Two nested compression springs in a robot's shoulder balancer push on one end plate, which passes their force to a rod. 300 plates are needed a year.

- Datum: the rod's end face; the springs lie on the minus side.
- Rod: 16 mm across, with an M10 thread 25 mm deep in its end.
- Outer spring: 90 mm outside, 9 mm wire, its end at 0.
- Inner spring: 68 mm outside, 6.5 mm wire, its end at -4 mm.
- The springs must stay centred on the rod and clear of each other.
- Total force: 2.0 to 3.3 kN, changing with each arm movement.
- The plate swings close to a cover, so it may not be wider than the outer spring.

The plate must centre two springs and hang on one screw, all round one axis, so it is turned from C45 bar and blackened.

Two steps locate the springs. A 71 mm step enters the outer spring and a 54 mm hub the inner one, each with 0.5 mm of clearance all round. The 4 mm between their faces matches the springs' ends.

The rim is 86 mm across, inside the outer spring's 90. It is 3 mm thick at the edge and slopes up to 8 mm toward the middle, where bending grows. Even with all 3.3 kN on the outer spring, 5 mm outside the step, the 5.3 mm section there sees about 16 MPa.

The hub reaches 12 mm over the rod, in a 16.2 mm socket that centres the plate within 0.1 mm. A countersunk M10 screw, flush in the outer face, clamps the socket's floor against the rod's end, and this keeps the plate square.

CAD program (FreeCAD, mm):

```python
"""Spring plate."""

import FreeCAD as App
import Part
from FreeCAD import Vector

rod_d = 16
spring_wire = 9
spring_d = 90
inner_spring_wire = 6.5
inner_spring_d = 68
spring_step = 4
spring_plate_thick = 8
CLEAR = {3: 3.4, 4: 4.5, 5: 5.5, 6: 6.6, 8: 9, 10: 11, 12: 13.5, 20: 22}
SINK = {3: 6.8, 4: 9, 5: 11.2, 6: 13.5, 10: 22.4}


def section(profile):
    """The half section (radius, z) of a round body, for a revolve."""
    points = [Vector(r, 0, z) for r, z in profile]
    return Part.Face(Part.makePolygon(points + points[:1]))


spring_rim, spring_guide, inner_guide = spring_d / 2 - 2, spring_d / 2 - spring_wire - 0.5, inner_spring_d / 2 - inner_spring_wire - 0.5
spring_plate_profile = [
    (CLEAR[10] / 2, 0),
    (rod_d / 2 + 0.1, 0),
    (rod_d / 2 + 0.1, -12 + 0.5),
    (rod_d / 2 + 0.1 + 0.5, -12),
    (inner_guide - 2, -12),
    (inner_guide, -12 + 2),
    (inner_guide, -spring_step),
    (spring_guide - 0.5, -spring_step),
    (spring_guide, -spring_step + 0.5),
    (spring_guide, 0),
    (spring_rim - 0.5, 0),
    (spring_rim, 0.5),
    (spring_rim, 3),
    (inner_guide, spring_plate_thick),
    (SINK[10] / 2, spring_plate_thick),
    (CLEAR[10] / 2, spring_plate_thick - (SINK[10] - CLEAR[10]) / 2),
]


def make_spring_plate():
    return section(spring_plate_profile).revolve(Vector(0, 0, 0), Vector(0, 0, 1), 360)


result = make_spring_plate()
Part.show(result)
```
